- An upright in a cabinet's front frame, between six wide doors on the left and one narrow door on the right. All latch behind it.
- Datum: x from the cabinet's middle, y back from the doors' face, z from the floor.
- Ends: the edges of two rail channels, y 25 to 75, at z 170 and 2435.
- Door seam: x 185 to 190. A foam strip, x 182 to 193, seals it at y 25.
- Wide doors: latch axes at x 160; cams 30 long and 16 wide, front face at y 27.5, point right when shut.
- Narrow door: axes at x 215, z 660 and 1970; the same cams point left when shut and turn down to open.
- Behind, at y 75: a sheet held by M5 screws at x 183, z 400, 820, 1240, 1660 and 2080.
- In front, at y 25: a bar held by an M4 screw at x 177, z 1375.
- Load: 200 N pull on a latched door, at any height.
- 400 a year.

Latches on both sides need an edge to grip, and the seal needs a flat face. A channel open to the left gives both. It is folded from 2.5 mm DC01, 50 deep to match the rails, with its web's outer face at x 200 and its flanges ending at x 170. The wide doors' cams reach x 190, so they hold 20 mm behind the front flange.

The narrow door's cams come from the web's side. Two notches through the front bend, 46 high, let them in and give them room to turn down.

A 200 N pull at mid-height bends the 2265 mm length: 200 × 2265 / 4 / 4140 = 27 MPa, with about 2 mm of give.

The screws find their threads in drawn, tapped collars, five M5 at the rear and one M4 in front, so nobody has to hold a nut inside the channel. A turret punches holes and collars before the brake folds the sheet. The part is welded to the rails and powder coated with the frame.

The model, in build123d:

```python
"""Mullion."""

from build123d import *

BODY_H = 2350
PLINTH_H = 130
TOP = PLINTH_H + BODY_H
FRAME_T = 2.5
COLLAR_H = {4: 1.5, 5: 1.5, 6: 2}  # drawn collars give sheet four threads and more
FRAME_FRONT = 25
FRAME_TOP = TOP - 5
POST_W, POST_D = 30, 50
RAIL_H = 40
INNER_FRONT = FRAME_FRONT + POST_D
MULLION_X = 200  # its web
SILL_TOP = PLINTH_H + 40
BAYS = {"top": (2180, TOP), "metering": (1380, 2180), "unit 1": (1070, 1370), "unit 2": (770, 1070), "unit 3": (370, 770),
        "bottom": (SILL_TOP, 370), "wireway": (SILL_TOP, TOP)}  # from seam to seam
FILLER_Z = 1375
FILLER_SCREW_XS = (-279, 177)
LATCHES = {"metering": (-230, 230), "wireway": (-665, 645)}  # about the door's middle, where the others have theirs
CAM_L = 30
CAM_W = 16
PARTITION_SCREWS = [(183, z) for z in (400, 820, 1240, 1660, 2080)]
UP = (Align.CENTER, Align.CENTER, Align.MIN)
CUT = Mode.SUBTRACT
FRONT = (0, -1, 0)
BACK = (0, 1, 0)


def block(xs, ys, zs, mode=Mode.ADD):
    """A box between the limits."""
    with Locations((sum(xs) / 2, sum(ys) / 2, sum(zs) / 2)):
        Box(abs(xs[1] - xs[0]), abs(ys[1] - ys[0]), abs(zs[1] - zs[0]), mode=mode)


def aimed(point, way):
    return Plane(origin=point, z_dir=way).location


def collars(d, t, points, way):
    """Drawn and tapped collars in a sheet t thick. The screws enter at the points and run this way."""
    with Locations(*[aimed(point, way) for point in points]):
        Cylinder((d + t) / 2, t + COLLAR_H[d], align=UP)
        Cylinder(d / 2, t + COLLAR_H[d], align=UP, mode=CUT)


def prism(sketch, z0, z1, mode=Mode.ADD, draft=0):
    """A sketch extruded from z0 to z1; with draft it narrows on the way."""
    extrude(Pos(0, 0, z0) * sketch, amount=z1 - z0, taper=draft, mode=mode)


def at_y(y, points):
    return [(x, y, z) for x, z in points]


def folded(line, t, r=None):
    """The section of a strip t thick, folded along its middle line with inside radius r (one thickness if left out)."""
    r, points = r or t, [Vector(*p) for p in line]
    ways = [(b - a).normalized() for a, b in zip(points, points[1:])]
    normals = [Vector(-w.Y, w.X) for w in ways]
    mitres = [normals[0], *((a + b) / (1 + a.dot(b)) for a, b in zip(normals, normals[1:])), normals[-1]]
    left, right = ([p + m * side * t / 2 for p, m in zip(points, mitres)] for side in (1, -1))
    with BuildSketch() as section:
        Polygon(*right, *left[::-1], align=None)
        for k in range(1, len(points) - 1):
            inner, outer = (left, right) if ways[k - 1].cross(ways[k]).Z > 0 else (right, left)
            fillet(section.vertices().sort_by_distance(inner[k])[0], r)
            fillet(section.vertices().sort_by_distance(outer[k])[0], r + t)
    return section.sketch


def upright(web_x, side, front, z0=PLINTH_H, z1=FRAME_TOP):
    """A post's channel; its flanges point away from that side."""
    m = FRAME_T / 2
    web, toe = web_x - side * m, web_x - side * POST_W
    prism(folded([(toe, front + m), (web, front + m), (web, front + POST_D - m), (toe, front + POST_D - m)], FRAME_T), z0, z1)


with BuildPart() as mullion:
    upright(MULLION_X, 1, FRAME_FRONT, PLINTH_H + RAIL_H, FRAME_TOP - RAIL_H)
    collars(5, FRAME_T, at_y(INNER_FRONT, PARTITION_SCREWS), FRONT)
    collars(4, FRAME_T, [(FILLER_SCREW_XS[1], FRAME_FRONT, FILLER_Z)], BACK)
    for dz in LATCHES["wireway"]:  # the wireway's cams enter through the bend
        z = sum(BAYS["wireway"]) / 2 + dz
        block((MULLION_X - 6, MULLION_X + 1), (FRAME_FRONT - 1, FRAME_FRONT + 11), (z - CAM_L - 4, z + CAM_W / 2 + 4), CUT)

result = mullion.part
```
